This part carries a paper cutter's drive and guides its blade; 50,000 a year, indoors. Datum: the crank's axis and the blade's sliding plane; x right, y forward, z up. The blade, 1 mm thick, slides 10 mm rearward. It has 6.3 mm slots for guides at x ±26, y -22.5, and flanks at x ±32. A cover plate lies at z 2.2, over a 0.4 mm leaf spring at the guides. The crank wheel turns on a 3 mm pin, its underside at z -10, and takes about 35 N from the blade at mid-stroke in a jam. The motor (20.4 mm across, 15.4 over flats, 32 long) has its axis at y 13.5, z -8 and its front at x -9.7; its 2 mm shaft carries a worm at x ±6 and a 24 mm thumb wheel at x 19 to 24. A home switch watches the crank wheel, and a key board covers x 37 to 63, y -18.5 to 9.5. On the left, at x -65 to -50, a release knob swings down to z -2.5 and reaches forward to y 8.5; the deck must stay clear of it. Chassis tabs at z -2.5 have M2.5 threads at x ±56, y 16.5.

Blade, crank and worm must keep their places to each other, so one moulding holds them all. I use nylon with 30% glass: stiff enough to hold a pressed-in pin under load, and at ease beside a warm motor.

The blade slides on a 2.5 mm deck, whose underside rests on the chassis tabs. Two 6 mm posts run in its slots with 0.3 mm of play, and two 4 mm pegs beside its flanks keep it square. The posts end 0.4 mm under the cover plate, so the leaf spring is clamped there.

Below the deck hangs a well with 2 mm walls for wheel and motor. The crank's pin is pressed 8.5 mm deep into a boss. Ribs nest the motor by its flat side and its ends. Past the worm the shaft runs in a slot about 2.1 mm wide in the well's wall, so that it isn't left overhanging under the wheel's push. The deck is open to the front round the thumb wheel and widens on the right for the key board. The mould draws straight up and down.

The part in FreeCAD (millimetres):

```python
"""Cutter case, drawn in the printer's own frame: the crank's axis stands at x 0, y 156.5, and the blade's sliding plane is z 127."""

from math import cos, radians, sin, tan
import FreeCAD as App
import Part
from FreeCAD import Vector


def polar(centre, r, angle):
    return centre[0] + r * cos(radians(angle)), centre[1] + r * sin(radians(angle))


DRAFT = 0.6
BOSS_D = 6
PILOT = 2.4
THREAD_CLEAR = 3
STEEL = 1.2
TAB_X = 61.5
WEB_Z = 125.4
WEB_TOP = WEB_Z + STEEL
SWITCH_T = 4.2
SWITCH_PITCH = 6.5
FLAP_HINGE = (-5.4, 5.3)
FLAP_L = 10.8
FLAP_T = 0.3
HOME_PRESSED = 8
MOTOR_SHAFT = 2
KNOB = (137.5, 133.3)
KNOB_R = 27.5
BLADE_T, BLADE_W, RISE = 1, 89, 0.6
BLADE_Z = WEB_TOP + BLADE_T - RISE
HORN_Y = 123.6
DECK_Z = BLADE_Z - 2.5
DECK_Y = (HORN_Y, 185)
PLATE_Z = 129.2
LEAF_T = 0.4
MOTOR_X = -9.7
MOTOR_D = 20.4
MOTOR_FLATS = 15.4
MOTOR_L = 32
CRANK = (0, 156.5)
CRANK_R = 5
CRANK_TEETH = 25
CRANK_FACE = 4
CAM_R = 8.5
WORM_MODULE = 0.8
WORM_PITCH_D = 7
WORM = (CRANK[1] + (WORM_MODULE * CRANK_TEETH + WORM_PITCH_D) / 2, PLATE_Z - MOTOR_D / 2)
CRANK_Z, WELL_Z, CASE_WALL = WORM[1] - CRANK_FACE / 2, WORM[1] - MOTOR_D / 2, 2
WELL_X, WELL_Y, MOTOR_BAY, LEAD_HOLE = (-30, 13), (145.2, 177.9), (-45, 156.5), (-25, 152)
AXLE_D = 3
AXLE_Z = WELL_Z - 0.4
JAM_X, JAM_D, JAM_W = 19, 24, 5
JAM_BAY, JAM_BAY_Y = (JAM_X - 5, JAM_X + JAM_W + 5), WORM[0] - JAM_D / 2 - 0.5  # deck and plate are open to the front round the jam wheel
GUIDES, GUIDE_D, GUIDE_PLAY, FLANK_X, FLANK_Y = [(-26, 134), (26, 134)], 6, 0.3, 32, 161.5
CASE_SCREWS = [(-56, 173), (56, 173)]
CAM_AT = polar(polar(FLAP_HINGE, FLAP_L - 0.8, HOME_PRESSED), CAM_R + FLAP_T / 2, HOME_PRESSED + 90)  # the cam's centre, seen from the home switch
HOME = (CRANK[0] - CAM_AT[1], CRANK[1] - CAM_AT[0], BLADE_Z - 0.6 - SWITCH_T)
PANEL_X = (37, 63)
PANEL_Y = (138, 166)
PANEL_SCREWS = [(58.5, 142.5), (41.5, 161.5)]
KEY = (52, 152)
LAMPS = [(41.5, 141.5 + 6 * k) for k in range(3)]


def block(x, y, z, draft=0):
    """A block between two x, two y and two z; with draft it narrows from the first z to the second."""
    w, d, h = abs(x[1] - x[0]) / 2, abs(y[1] - y[0]) / 2, abs(z[1] - z[0])
    inset = h * tan(radians(draft))
    wedge = Part.makeWedge(-w, 0, -d, inset - d, inset - w, w, h, d, d - inset, w - inset)
    # the wedge narrows along its own y, which is turned up or down here
    turn = App.Rotation(Vector(1, 0, 0), 90 if z[1] > z[0] else -90)
    wedge.Placement = App.Placement(Vector(sum(x) / 2, sum(y) / 2, z[0]), turn)
    return wedge


def posts(spots, d, z, draft=DRAFT):
    """Round posts or pins, d across at the first z, narrowing to the second."""
    h, axis = abs(z[1] - z[0]), Vector(0, 0, z[1] - z[0])
    feet = [Vector(x, y, z[0]) for x, y in spots]
    if draft == 0:
        return [Part.makeCylinder(d / 2, h, foot, axis) for foot in feet]
    return [Part.makeCone(d / 2, d / 2 - h * tan(radians(draft)), h, foot, axis) for foot in feet]


def round_upright(shape, r):
    """Fillet the edges that run along z."""
    upright = [e for e in shape.Edges if abs(e.tangentAt(e.FirstParameter).z) > 0.99]
    return shape.makeFillet(r, upright)


def about(middle, size):
    return middle - size / 2, middle + size / 2


def well(grow=0):
    """The room under the deck for crank wheel and switch, and its bay for the motor."""
    room, bay = [
        block((x - grow, WELL_X[1] + grow), (y - grow, WELL_Y[1] + grow), (BLADE_Z, WELL_Z - grow), DRAFT)
        for x, y in ((WELL_X[0], WELL_Y[0]), MOTOR_BAY)
    ]
    return room.fuse(bay).removeSplitter()


def jam_bay():
    return round_upright(block(JAM_BAY, (JAM_BAY_Y, JAM_BAY_Y + 2 * JAM_D), (DECK_Z, BLADE_Z)), 2)


half, (rear, front), (right, ear) = BLADE_W / 2, DECK_Y, (PANEL_X[1], KNOB[0] + KNOB_R + 1.5)
nest = WORM[0] - MOTOR_FLATS / 2 - 0.95
pegs = [(HOME[0], y) for y in about(HOME[1], SWITCH_PITCH)]
outline = [
    (-half, rear), (half, rear), (half, PANEL_Y[0] - 2), (right, PANEL_Y[0] - 2),
    (right, front), (-TAB_X, front), (-TAB_X, ear), (-half, ear),
]
deck = Part.Face(Part.makePolygon([Vector(x, y, DECK_Z) for x, y in outline + outline[:1]]))
case = deck.extrude(Vector(0, 0, BLADE_Z - DECK_Z))
case = case.cut(jam_bay()).fuse(well(CASE_WALL)).cut(well())
case = case.fuse(
    posts(GUIDES, GUIDE_D, (BLADE_Z, PLATE_Z - LEAF_T), 0)
    + posts([(s * (FLANK_X + 2 + GUIDE_PLAY / 2), FLANK_Y - 2 * CRANK_R - 1) for s in (1, -1)], 4, (BLADE_Z, PLATE_Z), 0)  # they keep the blade square
    + posts(CASE_SCREWS, 7.5, (BLADE_Z, PLATE_Z))
    + posts(GUIDES + PANEL_SCREWS, BOSS_D, (DECK_Z, DECK_Z - 5.5))
    + posts([CRANK], 7, (WELL_Z, CRANK_Z - 0.1))
)
case = case.cut(posts([CRANK], AXLE_D + 0.02, (AXLE_Z, CRANK_Z), 0))
case = case.fuse([
    block(about(MOTOR_X + 1.1, 2), (nest, WELL_Y[1] + 1), (WELL_Z, WELL_Z + 4.5), DRAFT),  # the motor's nest
    block((MOTOR_BAY[0] - 1, MOTOR_X - MOTOR_L - 0.1), (nest, WELL_Y[1] + 1), (WELL_Z, WELL_Z + 2.5), DRAFT),
    block((MOTOR_X - MOTOR_L + 2, MOTOR_X - 3), about(nest, 1.9), (WELL_Z, WORM[1]), DRAFT),
    block(about(HOME[0], 2.6), (HOME[1] - 5, nest), (WELL_Z, HOME[2]), DRAFT),
])
case = case.fuse(posts(pegs, 1.9, (HOME[2], HOME[2] + 3), 0))
case = case.cut(block((WELL_X[1] - 1, JAM_X), about(WORM[0], MOTOR_SHAFT + 0.3), (BLADE_Z, WORM[1] - 1.2), DRAFT))  # bearing of the worm's shaft

through = (PLATE_Z, PLATE_Z - 25)
for spots, d in ((GUIDES + PANEL_SCREWS, PILOT + 0.1), (CASE_SCREWS, THREAD_CLEAR), ([LEAD_HOLE], 8)):
    case = case.cut(posts(spots, d, through, 0))
for at, size in ((LAMPS[1], (5, 15)), (KEY, (9, 8))):
    case = case.cut(round_upright(block(about(at[0], size[0]), about(at[1], size[1]), through), 1))

result = case.removeSplitter()
Part.show(result)
```
